- Inner half of a toy robot's left thigh. Datum: the hip's axis, with x outward from the robot's middle.
- Hip journal: 17 mm across, ending at x = 16.5. It has 1.7 mm holes 5.6 mm above and below, a 5 mm axle through it, and a lead slot 3.4 mm wide behind the axle.
- A fixed post, 7.5 mm across, stands 14 mm ahead and 4 mm down, out to x = 20.8. It must stop the hip at 10° each way.
- Leg rod: turns on the post's end, inside the thigh. It is 4 mm thick from x = 21, with an eye 7.8 mm across. Its 5.5 mm bar runs down and out through the thigh's lower end, to x = 35 at its foot, 11 mm ahead and 114 down.
- Outer half: meets it at x = 31. Its 7 mm tubes have 4.6 mm sockets, and end at x = 25 (10.5 mm behind, 0.5 down) and x = 24 (35 down).
- Knee pin: 5 mm, 4 mm behind and 53 down, with a 5 × 1.5 mm rubber ring; the joint's cheek is at x = 22.
- A screwdriver must pass 11 mm behind, 9.2 down.
- Loads: 6.4 N down the leg; 10 N at the ankle, 110 mm down.
- 100,000 a year.

The hip's stop is the hardest case. A 10 N push at the ankle makes 1.1 N·m, and the post is 14.6 mm from the axis, so it presses with 76 N. I let the post through a curved slot whose ends meet it at 10°. On a 1.8 mm wall that is 76 / (7.5 × 1.8) = 5.6 MPa, which ABS carries.

The journal sits in a round socket, 17.04 mm across, with a 2 mm floor. Two screws go through the floor into the journal, and a matching slot passes the leads.

At the knee, a boss holds a 5.14 mm bore with a seat of 7.25 mm for the rubber ring. The seat squeezes the cord from 1.5 to 1.1 mm, which gives the knee its friction.

Two bosses enter the outer half's sockets and take its screws. A 5.2 mm hole lets the screwdriver through, and a slotted rib guides the leads. All of it draws along x, so the mould is a straight pull.

CAD program (build123d, mm):

```python
"""Left thigh inner. Places are the robot's: x outward from its middle, y to the rear, z up from the ground. The hip's axis is at y = -3, z = 142."""

import math
from bisect import bisect
from functools import cache
from itertools import accumulate
from typing import NamedTuple
from build123d import *

WALL = 1.8
RIB = 1.4
DRAFT = 1
PIN_DRAFT = 0.7
PILOT, CLEAR, BOSS, WELL, TUBE, SEAT, SPIGOT = 1.7, 2.4, 4.4, 4.8, 7, 1.6, 1  # for tapping screws of 2.2
PEG = 3
PLAY = 0.2


class Skin(NamedTuple):
    """An outer body as rows (z, x0, x1, y0, y1, fullness in front, fullness behind); fullness 2 is an ellipse, 5 nearly square."""

    split: str  # the axis along which its halves part
    mid: float  # where they part
    rows: tuple
    crown: float | None = None  # where across the parting a half is highest; the middle if None
    draft: float = 1.5
    wall: float = WALL


class Screw(NamedTuple):
    """A screw between two halves: its place across the split axis, the face on which they meet, and the thickness of a plate pinched there."""

    at: tuple
    face: float
    plate: float = 0


class Half(NamedTuple):
    """The features of a half shell."""

    skin: Skin
    side: int
    raised: tuple = ()  # on the skin
    hollow: tuple = ()  # further room
    ribs: tuple = ()  # in the room, from the wall toward the parting
    outside: tuple = ()  # windows, wells and recesses, open to the outside
    inside: tuple = ()  # notches and pilot holes, open to the parting
    fitted: tuple = ()  # lugs that stand beyond a cut edge


HIP, KNEE, ANKLE = (-3, 142), (1, 89), (0, 32)
HIP_SWING = 10
ROD_TOP, ROD_FOOT = ((y - 14, z - 4) for y, z in (HIP, ANKLE))  # the leg rod's pins complete a parallelogram
ROD_POST = 7.5
JOURNAL = 17
HIP_AXLE = (5, 80)
LEAD = 0.8
O_RING = 1.5
SQUEEZED = 0.75
THIGH_FACE, THIGH_BOSS, THIGH_SCREW, WIRE_SLOT = 16.5, 14.9, 5.6, (5.45, 3.4)  # the slot: its radius and width
PAD_PEGS = ((-11, 134.5), (3, 117))
PAD_HOOKS = (-23.4, 12.9)
PAD_HOOK_Z = 124
PAD_HOOK_WIDE = 5
PAD_CATCH_X = 35
KNEE_PIN = (5, 32)
KNEE_CHEEKS = (22, 46.9)
KNEE_FLOOR = 82.9
THIGH_GUIDE = (24, 6, 112)
THIGH = Skin("x", 31, (
    (79, 23.2, 45.6, -21, 10, 4.5, 4.5), (86, 22.8, 46, -21.2, 11, 4.5, 4.5), (94, 22.6, 46.2, -21.3, 11.3, 4.5, 4.5), (97, 20.5, 47, -22, 12.5, 4, 4),
    (100, 16.8, 48.5, -23.5, 15, 3.4, 3.4), (106, 13.5, 49.3, -25, 17.5, 3, 3), (112, 11.8, 49.7, -26.5, 19, 2.8, 2.8),
    (120, 14, 49, -28, 19.5, 3, 3), (127, 15.3, 47.7, -28.5, 19.5, 3.4, 3.4), (138, 15.3, 45.1, -27.5, 18.5, 3.6, 3.6),
    (146, 16, 42.3, -24, 16, 3.3, 3.3), (151, 19.8, 39.2, -19.5, 12.5, 2.8, 2.8), (154.5, 24.8, 35.7, -12.5, 6.5, 2.4, 2.4),
    (155.8, 28.3, 33.5, -6, 0, 2.2, 2.2)))


@cache
def faired(rows):
    """Many rows on curves that pass through the given ones and never overshoot them."""
    steps = [math.hypot(b[0] - a[0], max(abs(v - u) for u, v in zip(a[1:5], b[1:5]))) for a, b in zip(rows, rows[1:])]
    rates = [[(v - u) / h for u, v in zip(a, b)] for a, b, h in zip(rows, rows[1:], steps)]
    slopes = [rates[0], *([2 * p * q / (p + q) if p * q > 0 else 0 for p, q in zip(a, b)] for a, b in zip(rates, rates[1:])), rates[-1]]
    fine = []
    for k, h in enumerate(steps):
        count = math.ceil(h / 0.2)
        for t in (i / count for i in range(count)):
            fine.append([(1 + 2 * t) * (1 - t) ** 2 * a + t * (1 - t) ** 2 * h * p + t * t * (3 - 2 * t) * b + t * t * (t - 1) * h * q
                         for a, b, p, q in zip(rows[k], rows[k + 1], slopes[k], slopes[k + 1])])
    return [*fine, list(rows[-1])]


def between(rows, keys, key):
    """The row at which the rising keys reach key."""
    k = min(max(bisect(keys, key) - 1, 0), len(rows) - 2)
    t = (key - keys[k]) / (keys[k + 1] - keys[k])
    return [a + (b - a) * t for a, b in zip(rows[k], rows[k + 1])]


def row_at(skin, z, inset=0.0):
    """The skin's row at z, moved in by inset square to its surface (out, if negative)."""
    fine = faired(skin.rows)
    heights = [r[0] for r in fine]
    row = between(fine, heights, z)
    if inset:
        turns = [math.pi * k / 48 for k in range(49)]
        near = [(between(fine, heights, min(max(z + inset * math.cos(t), heights[0]), heights[-1])), inset * math.sin(t)) for t in turns]
        for i, way in ((1, 1), (2, -1), (3, 1), (4, -1)):
            row[i] = (max if way * inset > 0 else min)(r[i] + way * step for r, step in near)
    return row


@cache
def stations(skin, inset):
    """Rows at even steps along the surface: a loft through uneven ones bulges."""
    low, high = skin.rows[0][0] + inset, skin.rows[-1][0] - inset
    fine = [row_at(skin, low + (high - low) * (1 - math.cos(math.pi * k / 120)) / 2, inset) for k in range(121)]
    run = [0, *accumulate(math.hypot(b[0] - a[0], max(abs(v - u) for u, v in zip(a[1:5], b[1:5]))) for a, b in zip(fine, fine[1:]))]
    count = min(max(round(run[-1] / 4), 12), 26)
    return [between(fine, run, run[-1] * k / count) for k in range(count + 1)]


def arch_of(skin, row, side):
    """One half of a row: its two feet on the parting, where it crowns, how far out, and the fullness toward each foot."""
    _, x0, x1, y0, y1, front, back = row
    if skin.split == "x":
        return y0, y1, (y0 + y1) / 2 if skin.crown is None else skin.crown, x1 if side > 0 else x0, front, back
    return x0, x1, (x0 + x1) / 2, y1 if side > 0 else y0, *[back if side > 0 else front] * 2


def arch(skin, row, side, base, lean, tilt):
    """That half as a spline standing on base; its feet lean in by lean, and its plane tilts by tilt, for draft."""
    a, b, crown, top, full_a, full_b = arch_of(skin, row, side)
    high = abs(top - base)
    lean = min(lean * high, 0.25 * (b - a))
    point = lambda u, h: Vector(*((base + side * h, u) if skin.split == "x" else (u, base + side * h)), row[0] + tilt * h)
    fine = []
    for k in range(241):
        t, (foot, power, way) = math.pi * k / 240, (a, full_a, -1) if k < 120 else (b, full_b, 1)
        rise = math.sin(t) ** (2 / power) if 0 < k < 240 else 0
        fine.append(point(crown + (foot - crown - way * lean * rise) * abs(math.cos(t)) ** (2 / power), high * rise))
    run = [0, *accumulate((q - p).length for p, q in zip(fine, fine[1:]))]
    points = [Vector(*between(fine, run, run[-1] * k / 14)) for k in range(15)]
    ways = [(point(lean, way * high) - point(0, 0)).normalized() * (run[-1] / 14) for way in (1, -1)]
    return Edge.make_spline(points, ways, parameters=list(range(15)), scale=False)


@cache
def body(skin, side=0, inset=0.0, past=0.0):
    """The solid of a skin, inset as given. Side 1 or -1: one drafted half, which reaches past the parting by past; 0: the whole."""
    rows, wires = stations(skin, inset), []
    slope = math.tan(math.radians(skin.draft))
    for k, row in enumerate(rows):
        if not side:
            wires.append(Wire([arch(skin, row, half, skin.mid, 0, 0) for half in (1, -1)]))
            continue
        before, after = rows[max(k - 1, 0)], rows[min(k + 1, len(rows) - 1)]
        steep = min(math.hypot(1, max(abs(q - p) for p, q in zip(arch_of(skin, before, side)[:2], arch_of(skin, after, side)[:2])) / (after[0] - before[0])), 3)
        edge = arch(skin, row, side, skin.mid - side * past, slope * steep, slope * 0.6 * (1 - 2 * (row[0] - rows[0][0]) / (rows[-1][0] - rows[0][0])))
        wires.append(Wire([edge, Edge.make_line(edge @ 1, edge @ 0)]))
    return Solid.make_loft(wires)


def surface(skin, side, at, inset=0.0):
    """Where along the split axis a half's surface lies over the point at = (across, z)."""
    a, b, crown, top, full_a, full_b = arch_of(skin, row_at(skin, at[1], inset), side)
    foot, power = (a, full_a) if at[0] < crown else (b, full_b)
    return skin.mid + (top - skin.mid) * max(1 - abs((at[0] - crown) / (foot - crown)) ** power, 0) ** (1 / power)


PLANES = {"x": Plane.YZ, "y": Plane.XZ, "z": Plane.XY}
REACH = 55


def spot(axis, at, h):
    u, v = at
    return Vector({"x": (h, u, v), "y": (u, h, v), "z": (u, v, h)}[axis])


def polar(at, radius, angle):
    return at[0] + radius * math.cos(math.radians(angle)), at[1] + radius * math.sin(math.radians(angle))


def heading(a, b):
    return math.degrees(math.atan2(b[1] - a[1], b[0] - a[0]))


def swung(at, about, angle):
    return polar(about, math.dist(at, about), heading(about, at) + angle)


def outline(points):
    """A face through corners (u, v) or (u, v, radius)."""
    with BuildSketch() as sketch:
        with BuildLine():
            FilletPolyline([p[:2] for p in points], radius=[p[2] if len(p) > 2 else 0 for p in points], close=True)
        make_face()
    return sketch.face()


def rectangle(u0, u1, v0, v1, radius=0):
    (u0, u1), (v0, v1) = sorted((u0, u1)), sorted((v0, v1))
    return outline([(u0, v0, radius), (u1, v0, radius), (u1, v1, radius), (u0, v1, radius)])


def slab(axis, face, a, b, draft=0):
    """A face drawn at a, carried to b, and narrowing on the way by the draft."""
    laid = Pos(spot(axis, (0, 0), a)) * (PLANES[axis] * face)
    way = spot(axis, (0, 0), b - a)
    if not draft:
        return Solid.extrude(laid, way)
    return Solid.extrude_taper(laid if laid.normal_at().dot(way) > 0 else -laid, way, draft)


def rod(axis, at, d, a, b, draft=0):
    """A round of diameter d at a that widens toward b by the draft."""
    plane = Plane(spot(axis, at, a), x_dir=spot(axis, (0.8, 0.6), 0), z_dir=spot(axis, (0, 0), b - a))
    if not draft:
        return Solid.make_cylinder(d / 2, abs(b - a), plane)
    return Solid.make_cone(d / 2, d / 2 + abs(b - a) * math.tan(math.radians(draft)), abs(b - a), plane)


def turned(axis, at, profile, start=0, angle=360):
    """A profile of (radius, place along the axis) turned about that axis."""
    corners = [spot(axis, polar(at, r, start), h) for r, h in profile]
    return Solid.revolve(Face(Wire.make_polygon(corners)), angle, Axis(spot(axis, at, 0), PLANES[axis].z_dir))


def trim(skin, side, face, reach, draft=DRAFT, past=1.5):
    """The cutter of an end whose edge faces outward; the face is drawn where the half is deepest."""
    return slab(skin.split, face, skin.mid + side * reach, skin.mid - side * past, draft)


def grown(face, by):
    return Face(face.outer_wire().offset_2d(by, Kind.INTERSECTION))


def standing(skin, side, face, tip):
    """A rib with the given face at its tip, which thickens toward the wall."""
    root = skin.mid + side * REACH
    return slab(skin.split, grown(face, abs(root - tip) * math.tan(math.radians(DRAFT))), root, tip, DRAFT)


def post(skin, side, at, d, tip):
    return rod(skin.split, at, d, tip, skin.mid + side * REACH, DRAFT)


def cored(axis, at, mouth, floor):
    """The drafted hole for a tapping screw."""
    return rod(axis, at, PILOT + 0.1, mouth - math.copysign(0.2, floor - mouth), floor, -PIN_DRAFT)


def pilot(skin, side, at, tip, into=0.0):
    """A screw's hole, cored down to the wall and by into beyond its inner face, or as far as a core pin can stand."""
    return cored(skin.split, at, tip, tip + side * min(abs(surface(skin, side, at, skin.wall) + side * into - tip), 14))


def screw_well(axis, screw, side):
    """The tube of a screw's well, the well in it, and the socket in its end that locates the other half's boss."""
    at, face, plate = screw
    wide = WELL / 2 + REACH * math.tan(math.radians(DRAFT))
    profile = [(0, -0.2), (CLEAR / 2, -0.2), (CLEAR / 2, SEAT), (WELL / 2, SEAT), (wide, SEAT + REACH), (0, SEAT + REACH)]
    return (rod(axis, at, TUBE, face - side * SPIGOT * (not plate), face + side * REACH, DRAFT), turned(axis, at, [(r, face + side * h) for r, h in profile], 37),
            [] if plate else [rod(axis, at, BOSS + PLAY, face, face - side * (SPIGOT + 0.3), 3)])


def screwed(half, screws, wells):
    """The half with the screws' wells, or with their bosses."""
    if not wells:
        for at, face, plate in screws:
            half = bossed(half, [at], face + half.side * plate)
        return half
    tubes, holes, sockets = zip(*(screw_well(half.skin.split, screw, half.side) for screw in screws))
    return half._replace(ribs=(*half.ribs, *tubes), outside=(*half.outside, *holes), inside=(*half.inside, *sum(sockets, [])))


def bossed(half, places, tip, into=0.0):
    """The half with bosses for the screws of something inside it."""
    return half._replace(ribs=(*half.ribs, *(post(half.skin, half.side, at, BOSS, tip) for at in places)),
                         inside=(*half.inside, *(pilot(half.skin, half.side, at, tip, into) for at in places)))


def peg_face(skin, side, at):
    """The flat on which the shoulder of a peg seats."""
    return round(surface(skin, side, at) - side * 0.9, 1)


def socketed(half, places):
    """The half with spot-faced holes for the pegs of a piece that lies on it."""
    skin, side = half.skin, half.side
    faces = [(at, peg_face(skin, side, at)) for at in places]
    holes = [turned(skin.split, at, [(0, h - side * 3.2), (PEG / 2, h - side * 3.2), (PEG / 2, h), (2.4, h), (2.6, h + side * 5), (0, h + side * 5)], 37) for at, h in faces]
    return half._replace(ribs=(*half.ribs, *(post(skin, side, at, 6.4, h - side * 2.9) for at, h in faces)), outside=(*half.outside, *holes))


def shell(half):
    """A half shell: its skin and reliefs, less the room round its ribs, less its openings."""
    skin, side = half.skin, half.side
    room = body(skin, side, skin.wall, 1.0)
    beyond = slab(skin.split, rectangle(-400, 400, -400, 400), skin.mid, skin.mid - side * REACH)
    with BuildPart() as part:
        add(body(skin, side))
        if half.raised:
            add(half.raised)
        room = room.fuse(*half.hollow) if half.hollow else room
        add(room.cut(*half.ribs), mode=Mode.SUBTRACT)
        if spigots := [solid for rib in half.ribs for solid in (rib.intersect(beyond) or ())]:
            add(spigots)
        add((*half.outside, *half.inside), mode=Mode.SUBTRACT)
        if half.fitted:
            add(half.fitted)
    return part.part


PELVIS_SCREWS = (Screw((8, 132.8), -3),)
THIGH_SCREWS = (Screw((7.5, 141.5), 26), Screw((-3, 107), 25))  # they hold the thigh's two halves together


def arc_slot(at, about, a, b, radius):
    """A slot for a pin at at, which swings from a to b about about."""
    with BuildSketch() as sketch:
        with BuildLine(mode=Mode.PRIVATE) as line:
            ThreePointArc(*(swung(at, about, angle) for angle in (a, (a + b) / 2, b)))
        SlotArc(line.edge(), 2 * radius)
    return sketch.face()


def wire_slot(side=1):
    """It passes the plug of the foot motor's leads, behind the hip's axle (1) or in front of it (-1)."""
    radius, wide = WIRE_SLOT
    return arc_slot((HIP[0] + side * radius, HIP[1]), HIP, -32, 32, wide / 2)


def hip_screws():
    return [(HIP[0], HIP[1] + s * THIGH_SCREW) for s in (-1, 1)]


def hook_face(y, inner, outer, more=0.0):
    """For the outer half only, on which a pad snaps: a face at the pad's hook on y, from inner to outer as seen from the pad's middle."""
    way, half = math.copysign(1, y), PAD_HOOK_WIDE / 2 + more
    return rectangle(y + way * inner, y + way * outer, PAD_HOOK_Z - half, PAD_HOOK_Z + half)


def thigh_half(side):
    cheek, (d, long) = KNEE_CHEEKS[side > 0], HIP_AXLE
    r, seat = KNEE_PIN[0] / 2, KNEE_PIN[0] / 2 + SQUEEZED * O_RING
    bore = [(0, -4.8), (r + 0.07, -4.8), (r + 0.07, -1.25 * O_RING), (seat, -1.25 * O_RING), (seat, -0.3), (seat + 0.3, 0.1), (0, 0.1)]  # with the seat of a friction ring
    half = Half(THIGH, side, raised=(rod("x", KNEE, 10.4, cheek, cheek - side * 2.4, DRAFT),), ribs=(post(THIGH, side, KNEE, 9.6, cheek - side * 4.6),), outside=(
        trim(THIGH, side, rectangle(-30, 20, 72, KNEE_FLOOR + 0.3), 20), turned("x", KNEE, [(r, cheek + side * h) for r, h in bore], 37),
        rod("x", PELVIS_SCREWS[0].at, 5.2, THIGH.mid + side * 5, THIGH.mid + side * 20, DRAFT)))  # the driver's way to the pelvis screw
    if side > 0:
        ledges = [standing(THIGH, side, hook_face(y, 0.15, 0.15 + RIB, 1.2), PAD_CATCH_X) for y in PAD_HOOKS]
        slots = [slab("x", hook_face(y, -2.7, 0.45, 0.6), 52, PAD_CATCH_X - 0.5, DRAFT) for y in PAD_HOOKS]
        tip = long / 2 - 6  # the outer bearing of the hip's axle
        bearing = turned("x", HIP, [(0, tip - 0.1), (d / 2 + 0.55, tip - 0.1), (d / 2 + 0.09, tip + 0.5), (d / 2 + 0.04, long / 2 + 0.4), (0, long / 2 + 0.4)], 37)
        half = half._replace(ribs=(*half.ribs, *ledges, post(THIGH, side, HIP, d + 3.8, tip)), outside=(*half.outside, *slots), inside=(bearing,))
        return screwed(socketed(half, PAD_PEGS), THIGH_SCREWS, True)
    floor, (x, y, z) = THIGH_FACE + 2, THIGH_GUIDE
    half = half._replace(
        raised=(*half.raised, rod("x", HIP, JOURNAL + 3.6, THIGH_BOSS, 24, DRAFT)), hollow=(rod("x", HIP, JOURNAL - 0.8, floor - 1, 26, DRAFT),),
        ribs=(*half.ribs, rod("x", HIP, JOURNAL + 1, floor, 5), standing(THIGH, side, rectangle(y - 2.8, y + 2.8, z - RIB / 2, z + RIB / 2), x + 3)),
        outside=(*half.outside, rod("x", HIP, JOURNAL + 0.04, THIGH_FACE, 12, DRAFT), slab("x", wire_slot(), 12, floor + 0.2), rod("x", HIP, d + 0.4, 12, floor + 0.2),
                 *(rod("x", at, CLEAR, 12, floor + 0.2) for at in hip_screws()), slab("x", arc_slot(ROD_TOP, HIP, -HIP_SWING + 0.6, HIP_SWING - 0.6, ROD_POST / 2 + 0.15), 12, 21, DRAFT)),
        inside=(slab("x", rectangle(y - LEAD - 0.2, y + LEAD + 0.2, z - 2, z + 2), x + 3.1, x - 1, DRAFT),))
    return screwed(half, THIGH_SCREWS, False)


@cache
def limb_half(features, side):
    return shell(features(side))


result = limb_half(thigh_half, -1)
```
